When a punch is drawn back out of the sheet, something under the press's upper turret has to hold the sheet down, at whichever of twelve stations is in use. This part fills the 45 mm from the turret's underside to a level 11 mm above the dies, centred on a 209.9 mm spigot that stands 3 mm out of the turret, with four M10 threads there on a 140 mm radius, each midway between two stations; on a 133 mm radius it lets twelve carriers, 33 mm across, come down to 17 mm above its lower face, and holds a replaceable steel stripper, 38 mm across and 8 mm high, flush with that face at each. The sheet pushes one stripper up with 12 kN, up to 500,000 times in all; a fixed guide begins 172 mm from the turret's axis, the shop is dusty, and 200 are needed a year.

Stripping pushes upward, so the force should pass straight through to the turret and not hang on screws. A plain ring, 45 mm high with a 210 mm bore, does that, and its four M10 screws need only hold it in place.

Each station has a 34 mm hole, which clears the carrier by 0.5 mm all round, and below it a 38 mm seat, 8 mm deep. The step between them carries the stripper: 12,000 / (π/4 × (38² − 34²)) = 53 MPa. Strippers go in from below, so the load seats them.

The ring is 310 mm across. That leaves only 3 mm of wall outside each seat, and a pressed-in stripper stretches it. Grey iron could crack there, so I sand cast the ring in GJS-600 and machine it.

The screw heads are sunk well above the lower face, where the sheet can't catch them. A notch, 34 mm wide and 25 mm high, opens the rim below each.

CAD program (build123d, mm):

```python
"""Stripper ring."""

from build123d import *

CLEAR = {6: 6.6, 8: 9, 10: 11, 12: 13.5, 16: 17.5}  # ISO 273 holes
STATION_R = 133
STATIONS = 12
SHEET_GAP = 11
LOWER_Z1 = 769
UPPER_Z0 = 862
RING_D, NOTCH_W, NOTCH_H, NOTCH_R, NOTCH_ANGLE = 310, 34, 25, 146, 75
RING_BORE = 210
RING_PLAY = 1
RING_SCREW_R, RING_SINK_D, RING_SEAT_H = 140, 18, NOTCH_H + 10.5
STRIPPER_D = 38
STRIPPER_H = 8
HOLDER_H = 32
DIE_PROUD = 5
DIE_Z = LOWER_Z1 + HOLDER_H + DIE_PROUD
RING_Z = DIE_Z + SHEET_GAP
CARRIER_D = 33
UP = (Align.CENTER, Align.CENTER, Align.MIN)
Z = Vector(0, 0, 1)


def polar(r, angle):
    return Vector(r, 0).rotate(Axis.Z, angle)


def boss(at, along, d, length, mode=Mode.ADD):
    with Locations(Plane(at, z_dir=along)):
        Cylinder(d / 2, length, align=UP, mode=mode)


def drill(at, along, d, depth):
    boss(at, along, d, depth, Mode.SUBTRACT)


def ring(bore, d, length, lead=0):
    with BuildPart() as piece:
        Cylinder(d / 2, length, align=UP)
        drill((0, 0, 0), Z, bore, length)
        if lead:
            chamfer(piece.edges().filter_by(GeomType.CIRCLE), lead)
    return piece.part


RING_HOLES = [polar(RING_SCREW_R, NOTCH_ANGLE + 90 * k) for k in range(4)]

height = UPPER_Z0 - RING_Z
with BuildPart() as band:
    add(ring(RING_BORE, RING_D, height, 1))
    with PolarLocations(STATION_R, STATIONS):
        drill((0, 0, 0), Z, CARRIER_D + RING_PLAY, height)
        drill((0, 0, 0), Z, STRIPPER_D, STRIPPER_H)
    with BuildSketch():
        with PolarLocations(NOTCH_R + NOTCH_W / 2, len(RING_HOLES), NOTCH_ANGLE):
            SlotCenterToCenter(NOTCH_W, NOTCH_W)
    extrude(amount=NOTCH_H, mode=Mode.SUBTRACT)
    for hole in RING_HOLES:
        drill(hole, Z, CLEAR[10], height)
        drill(hole, Z, RING_SINK_D, RING_SEAT_H)

result = band.part
```
